Between a robot's hollow shaft and its gripper goes one part that fitters can take off and put back at the same angle. Heights count from the shaft's lower end. The shaft is 20 mm across with a 14 mm bore, through which two air hoses run down to the gripper, and has one flat, 0.6 mm deep, from 0 to 12 mm. A fixed collar begins at 28 mm. The gripper is 54 mm across, with a spigot 24 mm wide and 1.2 mm high and three M3 threads on a 46 mm circle. The payload is 5 kg; the drives can push with 500 N and twist with 15 N m. It works in the open, with some spray. 60 a year.

The part is turned from brass, which doesn't rust in spray and is kind to the hard shaft when clamped. It holds 27.7 mm of the shaft and stops 0.3 mm short of the collar. The shaft's end rests on a ledge, so an upward push from the work doesn't depend on the clamp. The gap is there for the ledge's sake: a top at the full 28 mm would meet the collar, and a collar that sits slightly low would then keep the shaft off the ledge.

Below, a 55 mm flange, 14 mm thick, has a 24 mm seat for the gripper's spigot and three holes for M3 screws from above. The neck over it is 35 mm across, which leaves room for the screw heads. A 14 mm bore lets the hoses through.

The top 10 mm widens to 40 mm and is the clamp. It is slit 3.2 mm wide, and a 1.5 mm saw cut under one half frees it from the stiff body, so that one M4 screw can close it.

An M5 set screw, 5.5 mm above the shaft's end, presses on the flat and restores the angle. Whether the clamp alone holds 15 N m is to be tested.

The part in OpenSCAD (millimetres):

```openscad
// Tool adapter. z = 0 is the flange's underside, 3 mm below the shaft's lower end.

$fn = 192;
eps = 0.01;

// ISO 273, medium
CLEAR_3 = 3.4;
CLEAR_4 = 4.5;
COUNTERBORE_4 = 8;
LEAD_IN = 0.5;
QUILL_D = 20;
QUILL_BORE = 14;
QUILL_Z = 282;
QUILL_FLAT_TURN = 160;
COLLAR_Z = 310;
COLLAR_GAP = 0.3;  // so that a collar that sits slightly low doesn't keep the shaft off its ledge
COLLAR_D = 44;
SLIT = 3.2;
ADAPTER_Z = 279;
ADAPTER_D = 55;
ADAPTER_T = 14;
NECK_D = 35;
NECK_FLARE = 2;
CLAMP_D = 40;
CLAMP_H = 10;
ADAPTER_H = COLLAR_Z - COLLAR_GAP - ADAPTER_Z;
ADAPTER_CUT_Z = 17;
ADAPTER_CUT = 1.5;
ADAPTER_SCREW_R = 15;
CLAMP_SEAT = 6;
TOOL_SET_Z = 8.5;
GRIPPER_PILOT = 24;
GRIPPER_PCD = 46;

module sink(d, depth) {
    translate([0, 0, -depth]) cylinder(d = d, h = depth + eps);
}

function toward(a, b, distance) = a + (b - a) / norm(b - a) * distance;

// The half section of a round piece from [diameter, z] corners; a third number chamfers that corner.
module half_section(corners) {
    n = len(corners);
    p = [for (c = corners) [c[0] / 2, c[1]]];
    polygon([
        for (k = [0 : n - 1])
            each len(corners[k]) == 3
                ? [for (other = [p[(k + n - 1) % n], p[(k + 1) % n]]) toward(p[k], other, corners[k][2])]
                : [p[k]]
    ]);
}

module clamp_screw_hole(radius, z) {
    translate([radius, CLAMP_SEAT, z]) rotate([-90, 0, 0]) {
        // counterbore, open to the outside
        linear_extrude(COLLAR_D) hull() {
            circle(d = COUNTERBORE_4);
            translate([COLLAR_D, 0]) circle(d = COUNTERBORE_4);
        }
        sink(CLEAR_4, CLAMP_SEAT);
        sink(4, COLLAR_D);
    }
}

module adapter_section(neck = NECK_D) {
    clamp = ADAPTER_H - CLAMP_H;
    floor_z = QUILL_Z - ADAPTER_Z;
    half_section([
        [GRIPPER_PILOT, 0, 0.3],
        [ADAPTER_D, 0, LEAD_IN],
        [ADAPTER_D, ADAPTER_T, 1],
        [neck, ADAPTER_T],
        [neck, clamp - NECK_FLARE],
        [CLAMP_D, clamp],
        [CLAMP_D, ADAPTER_H, LEAD_IN],
        [QUILL_D, ADAPTER_H, LEAD_IN],
        [QUILL_D, floor_z],
        [QUILL_BORE, floor_z],
        [QUILL_BORE, floor_z / 2],
        [GRIPPER_PILOT, floor_z / 2]
    ]);
}

module adapter() {
    difference() {
        rotate_extrude() adapter_section();

        // clamp slit, and the cut that frees its half from the neck
        translate([0, -SLIT / 2, ADAPTER_CUT_Z]) cube([ADAPTER_D, SLIT, ADAPTER_H]);
        translate([0, -ADAPTER_D / 2, ADAPTER_CUT_Z]) cube([ADAPTER_D, ADAPTER_D, ADAPTER_CUT]);

        clamp_screw_hole(ADAPTER_SCREW_R, ADAPTER_H - CLAMP_H / 2);

        // gripper screws
        for (angle = [60, 180, 300])
            rotate([0, 0, angle]) translate([GRIPPER_PCD / 2, 0, ADAPTER_T])
                sink(CLEAR_3, ADAPTER_T + eps);

        // set screw on the quill's flat
        rotate([0, 0, QUILL_FLAT_TURN]) translate([ADAPTER_D / 2, 0, TOOL_SET_Z]) rotate([0, 90, 0])
            sink(5, ADAPTER_D / 2);
    }
}

adapter();
```
